Cool and enclose the stepping motor of an actuator, energised all day in air of up to 60 °C. From the front of the motor's 5 mm flange, the motor is 56.4 mm square and 72 mm long, with corners cut back for screws on a 47.14 mm square. Four M4 screws reach 9.2 mm past the flange. A lead outlet, 10 mm wide, stands 4.6 mm out of the top at the end away from the flange. A drive housing's face lies 5 mm behind the datum, and gaps must stay under 1 mm. A tube's top lies 44.85 mm below the motor's axis, and the motor can shift 1 mm towards it. Sensor discs of up to 70 mm sit on four M3 posts on a 42 mm square, from 78 mm to a lid at 136 mm. The lid has a 71.8 mm spigot and M3 screws on a 79 mm circle. 400 a year.

Heat has to leave through the motor's flats, so the bore follows them with a 0.4 mm gap for heat paste. Four lobes fill the cut corners, sit on the flange and take the M4 screws. Such a bore over 136 mm suits an extrusion, and 6063 extrudes well. A 12 mm channel along the top passes the lead outlet.

The outside is turned to 86 mm. That leaves 1.85 mm above the tube, or 0.85 mm with the motor at its lowest. Nineteen grooves, 3 mm wide and 5 mm deep, bring the surface to about 2.2 times that of a plain cylinder.

From 78 mm on, the bore opens to 72 mm for the sensor discs, with 2 mm of wall under the grooves. The step carries the M3 posts. At the other end a collar reaches 4.5 mm back over the flange and leaves a 0.5 mm gap to the drive housing. Black anodising finishes it.

The model, in CadQuery:

```python
"""Finned housing. Its lobes sit on the motor's flange, at z = 0, and take the motor's screws."""

import cadquery as cq

COVER_T = 25
HOUSING_T = 45
TUBE_X = COVER_T + HOUSING_T
LEAD_IN = 0.5
SMALL_EDGE = 0.3
PITCH = {2.5: 0.45, 3: 0.5, 4: 0.7, 5: 0.8, 6: 1, 12: 1.75}
PROFILE_R = 0.5
MOTOR_W, MOTOR_SQUARE, MOTOR_FLANGE, MOTOR_FLAT = 56.4, 47.14, 5, 35
MOTOR_R = 4
FINS_X, MOTOR_END_X, LID_T = TUBE_X + MOTOR_FLANGE, 214, 3
FINS_D, FIN_COUNT, FIN_PITCH, FIN_GAP, FIRST_FIN, FIN_EDGE_R = 86, 19, 6.25, 3, 6, 0.8
FINS_ROOT_D, COLLAR_D, COLLAR_L = 76, 80, 4.5
LID_X = MOTOR_END_X - LID_T
FINS_L = LID_X - FINS_X
JACKET_PLAY, CHANNEL_W, CHANNEL_Y, MOTOR_THREAD = 0.4, 12, 34, 11
JACKET_W, JACKET_R = MOTOR_W + 2 * JACKET_PLAY, MOTOR_R + JACKET_PLAY
CHAMBER_X, CHAMBER_D, POST_THREAD = 153, 72, 7
LID_PCD = 79
LID_THREAD = 6
POST_SQUARE = 42


def square(side, y=0):
    return [(i * side / 2, y + j * side / 2) for i, j in ((1, 1), (-1, 1), (-1, -1), (1, -1))]


def core(d):
    """Tap drill of a coarse thread."""
    return d - PITCH[d]


def drilled_depth(d, thread):
    """Depth of the full diameter under a blind thread."""
    return thread + 3 * PITCH[d]


def jacket():
    """The extruded bore: heat paste fills the gap round the motor's flats, and four lobes fill its corners."""
    length = 2 * FINS_L
    lobes = (
        cq.Workplane("XY")
        .pushPoints(square(MOTOR_FLAT + 2 * JACKET_PLAY + MOTOR_W))
        .box(MOTOR_W, MOTOR_W, length)
        .edges("|Z")
        .fillet(MOTOR_R - JACKET_PLAY)
    )
    # channel for the motor's lead outlet
    channel = cq.Workplane("XY").box(CHANNEL_W, CHANNEL_Y, length, centered=(True, False, True))
    return (
        cq.Workplane("XY")
        .box(JACKET_W, JACKET_W, length)
        .cut(lobes)
        .union(channel)
        .edges("|Z")
        .filter(lambda e: max(abs(e.Center().x), abs(e.Center().y)) > JACKET_W / 2 - 1e-4)
        .fillet(PROFILE_R)
    )


floor = CHAMBER_X - FINS_X

gaps = (
    cq.Workplane("XZ")
    .pushPoints([(FINS_ROOT_D / 2, FIRST_FIN + k * FIN_PITCH) for k in range(FIN_COUNT)])
    .rect(FINS_D, FIN_GAP, centered=False)
    .revolve(360, (0, 0, 0), (0, 1, 0))
)
fins = (
    cq.Workplane("XY")
    .circle(FINS_D / 2)
    .extrude(FINS_L)
    .cut(gaps)
    .edges("%CIRCLE")
    .filter(lambda e: e.radius() > FINS_D / 2 - 1e-4 and e.Center().z < FINS_L - 1e-4)
    .fillet(FIN_EDGE_R)
)

# the collar closes the channel to the drive housing, within IP40's 1 mm
collar = cq.Workplane("XY").circle(COLLAR_D / 2).extrude(-COLLAR_L)
# recess for the motor's flange
recess = cq.Workplane("XY").rect(JACKET_W, JACKET_W).extrude(-COLLAR_L).edges("|Z").fillet(JACKET_R)
fins = fins.union(collar).cut(recess).faces("<Z").edges().chamfer(SMALL_EDGE)

chamber = cq.Workplane("XY", origin=(0, 0, floor)).circle(CHAMBER_D / 2).extrude(FINS_L - floor)
fins = (
    fins.cut(jacket())
    .cut(chamber)
    .faces(">Z")
    .edges(cq.selectors.RadiusNthSelector(0))
    .chamfer(LEAD_IN)
)

fins = (
    fins.copyWorkplane(cq.Workplane("YX"))
    .pushPoints(square(MOTOR_SQUARE))
    .cboreHole(core(4), 4, MOTOR_THREAD, drilled_depth(4, MOTOR_THREAD))
    .copyWorkplane(cq.Workplane("XY", origin=(0, 0, floor)))
    .pushPoints(square(POST_SQUARE))
    .cboreHole(core(3), 3, POST_THREAD, drilled_depth(3, POST_THREAD))
    .copyWorkplane(cq.Workplane("XY", origin=(0, 0, FINS_L)))
    .polarArray(LID_PCD / 2, 0, 360, 4)
    .cboreHole(core(3), 3, LID_THREAD, drilled_depth(3, LID_THREAD))
)

result = fins
```
